The aircraft's nose is a thin shell, 0.7 mm thick, bonded from a left and a right half. It draws off forwards for access to the batteries. Its long flat sides need holding to shape at one station, 410 mm ahead of the joint with the fuselage, against hands and about 750 Pa of air pressure.

At that station the section is 83 mm high above the datum at the centre, 139 mm out at z −163, and 367 mm down at the keel, all on the outside. The shell narrows towards the front. Glass tapes, 24 wide and 0.4 thick, lap the seam inside at top and bottom. A 4 mm air hose passes at y 100, z −112. The batteries end 35 mm behind the station. Thirty a year, kept light: this mass sits far forward.

Only the shell's edge needs support, so this is a ring and not a wall. I cut it by laser from 3 mm birch plywood and varnish it. The middle is open with 40 mm corner radii, leaving a rim of roughly 20 mm at the sides and 23 mm at top and bottom. That is deep enough to stiffen a 0.7 mm skin, and the hose passes well inside it.

The outline follows the section at the ring's front face, where the shell is narrower; taken at the rear face, its front edge would press into the skin. A 0.1 mm glue line is left all round at the front face. Towards the rear face it opens, to about 0.2 mm at the bottom and 0.6 mm at the top, so the ring needs a gap-filling glue such as thickened epoxy. Notches 25 mm wide at top and bottom clear the seam tapes, so the ring seats on the shell and not on the tape.

The model, in CadQuery:

```python
"""Nose former, drawn flat: the solid's x is the aircraft's y (left), its y is the aircraft's z (up, from the same datum), and its z runs forward from the ring's rear face.

The hull's table, and the functions that take a station x, keep the aircraft's own axes, with x forward from the tail.
"""

import math
import cadquery as cq

NOSE_WALL = 0.7
TAPE_W, TAPE_T = 24, 0.4  # glass tape laps the seams from inside
BOND = 0.1  # glue line between a frame and a skin
THIN_PLY = 3
FRAME_T = THIN_PLY
HULL = [
    (0, 2, -224, -330, 105, 95, 92, 45, 16),
    (300, 27, -209, -337, 120, 106, 98, 50, 18),
    (600, 51, -191, -347, 132, 115, 93, 55, 20),
    (1100, 92, -164, -369, 145, 124, 97, 62, 24),
    (1400, 117, -158, -375, 149, 127, 98, 66, 24),
    (1640, 134, -158, -377, 150, 128, 98, 70, 24),
    (1800, 132, -158, -377, 150, 128, 98, 72, 24),
    (2090, 102, -160, -371, 145, 121, 93, 72, 24),
    (2320, 61, -166, -361, 130, 102, 80, 66, 22),
    (2400, 32, -169, -351, 120, 92, 73, 62, 21),
    (2490, -12, -176, -325, 100, 75, 59, 52, 18),
    (2590, -64, -186, -292, 72, 53, 42, 38, 14),
    (2690, -126, -198, -254, 40, 29, 24, 22, 10),
    (2728, -158, -201, -237, 24, 17, 14, 13, 7),
    (2743, -186, -202, -218, 10, 7, 6, 5, 4),
]
CROWN, CHINE_R = 3, 8  # top and belly fall away from the seam by CROWN degrees
NOSE_FORMER = 2210


def tan(degrees):
    return math.tan(math.radians(degrees))


def between(rows, x):
    """The row at x, on curves that pass through the given rows and never overshoot them."""
    rates = [[(v - u) / (b[0] - a[0]) for u, v in zip(a, b)] for a, b in zip(rows, rows[1:])]
    slopes = [rates[0], *([2 * p * q / (p + q) if p * q > 0 else 0 for p, q in zip(a, b)] for a, b in zip(rates, rates[1:])), rates[-1]]
    k = max([0] + [i for i, row in enumerate(rows[:-1]) if row[0] <= x])
    h = rows[k + 1][0] - rows[k][0]
    t = (x - rows[k][0]) / h
    return [(1 + 2 * t) * (1 - t) ** 2 * a + t * (1 - t) ** 2 * h * p + t * t * (3 - 2 * t) * b + t * t * (t - 1) * h * q
            for a, b, p, q in zip(rows[k], rows[k + 1], slopes[k], slopes[k + 1])]


def hull_corners(x):
    _, top, chine, belly, wide, top_w, belly_w, shoulder_r, belly_r = between(HULL, x)
    corners = [(0, top), (top_w, top - tan(CROWN) * top_w), (wide, chine), (belly_w, belly + tan(CROWN) * belly_w), (0, belly)]
    return [cq.Vector(*c) for c in corners], (shoulder_r, CHINE_R, belly_r)


def hull_sides(x, inset=0):
    """Top, side, chamfer and belly at x, each as the line a y + b z = c."""
    here, ahead, lines = hull_corners(x)[0], hull_corners(x + 1)[0], []
    for a, b, c, d in zip(here, here[1:], ahead, ahead[1:]):
        out = cq.Vector(a.y - b.y, b.x - a.x).normalized()
        lines.append((out.x, out.y, out.dot(a) - inset * math.hypot(1, out.dot(c + d - a - b) / 2)))
    return lines


def crossing(first, second):
    (a, b, c), (d, e, f) = first, second
    return (c * e - b * f) / (a * e - b * d), (a * f - c * d) / (a * e - b * d)


def seam_z(x, y, face, inset):
    """Under the top (1) or over the belly (-1)."""
    a, b, c = hull_sides(x, inset)[0 if face > 0 else 3]
    return (c - a * abs(y)) / b


def hull_plate(x, t, inset=0):
    """The section at x, in y and z, as a plate of thickness t."""
    lines = [(1, 0, 0), *hull_sides(x, inset), (1, 0, 0)]
    corners = [crossing(*pair) for pair in zip(lines, lines[1:])]
    outline = [*corners, *((-y, z) for y, z in corners[-2:0:-1])]
    plate = cq.Workplane("XY").polyline(outline).close().extrude(t)
    for (_, z), r in zip(corners[1:-1], hull_corners(x)[1]):
        plate = plate.edges("|Z").filter(lambda e: abs(e.Center().y - z) < 0.001).fillet(r - inset)
    return plate


def frame_plate(x, t):
    """A frame's outline with the notches for tapes."""
    plate = hull_plate(x + t, t, NOSE_WALL + BOND)
    for face in (1, -1):
        z = min(face * seam_z(u, TAPE_W / 2, face, NOSE_WALL + 2 * BOND + TAPE_T) for u in (x, x + t))
        notch = cq.Workplane("XY").center(0, face * (z + 400) / 2).rect(TAPE_W + 1, 400 - z).extrude(t)
        plate = plate.cut(notch)
    return plate


def nose_window(x, t):
    _, top, chine, belly, wide, top_w, belly_w, *_ = between(HULL, x)
    half = [(top_w - 22, top - 24), (wide - 20, chine), (belly_w - 16, belly + 24)]
    points = [*half, *((-y, z) for y, z in half[::-1])]
    return cq.Workplane("XY").polyline(points).close().extrude(t).edges("|Z").fillet(40)


result = frame_plate(NOSE_FORMER, FRAME_T).cut(nose_window(NOSE_FORMER, FRAME_T))
```
